Inside each of a robot's two camera housings, something must hold the camera on the lens axis and let it come out through the rear for repair.

Take the lens axis as height zero and the housing's middle as y = 0, rear positive. The housing's floor lies 46.5 mm below the axis. M3 screws come up through it at x = ±17, y = ±40. The camera's underside is 30.5 mm below the axis and has two M3 threads, 6 mm deep, at x = 0, y = -45 and -5. The larger camera is 50 mm wide, from y = -58 to 24, and weighs 280 g.

At that height the housing is free to 43 mm on each side, and it is open at the rear end, y = 82. Count jolts of 3 g. The place is dry. One design must suit both cameras. 200 a year.

The camera's screws have to go in from below, which can't be done inside a closed profile. So the camera is screwed to a loose plate on the bench, and the two slide in together from the rear.

The plate is a flat 48 × 108 mm blank with 3 mm corners, laser cut from 1.9 mm 5052 and left bare. It runs from y = -60 to 48, which covers the camera's length and all four floor screws. The load is small: 0.28 kg at 3 g is 8 N.

Four 4.2 mm holes above the floor screws take pressed-in threaded posts. With 16 mm posts flush with the plate's top, the camera sits exactly 30.5 mm below the axis, whatever the sheet's thickness. Two 3.4 mm holes on the centre line take the camera's own screws.

The model, in CadQuery:

```python
"""Camera sled. It stands on four posts on the housing's floor."""

import cadquery as cq

TRAY = 1.9
CAMERA_SIZE = 100
CAMERA_WALL = 3.5
SLED_POST, SLED_SCREWS, MODULE_SCREWS = 16, [(x, y) for x in (-17, 17) for y in (-40, 40)], [(0, -45), (0, -5)]
SLED_Z = CAMERA_WALL - CAMERA_SIZE / 2 + SLED_POST
CLEAR = {2: 2.4, 3: 3.4, 4: 4.5, 5: 5.5, 6: 6.6, 8: 9}

sled = (
    cq.Workplane("XY", origin=(0, 0, SLED_Z - TRAY))
    .moveTo(0, -6)
    .rect(48, 108)
    .extrude(TRAY)
    .edges("|Z")
    .fillet(3)
    .faces(">Z")
    .workplane(origin=(0, 0, SLED_Z))
    .pushPoints(SLED_SCREWS)
    .hole(4.2)
    .pushPoints(MODULE_SCREWS)
    .hole(CLEAR[3])
)

result = sled
```
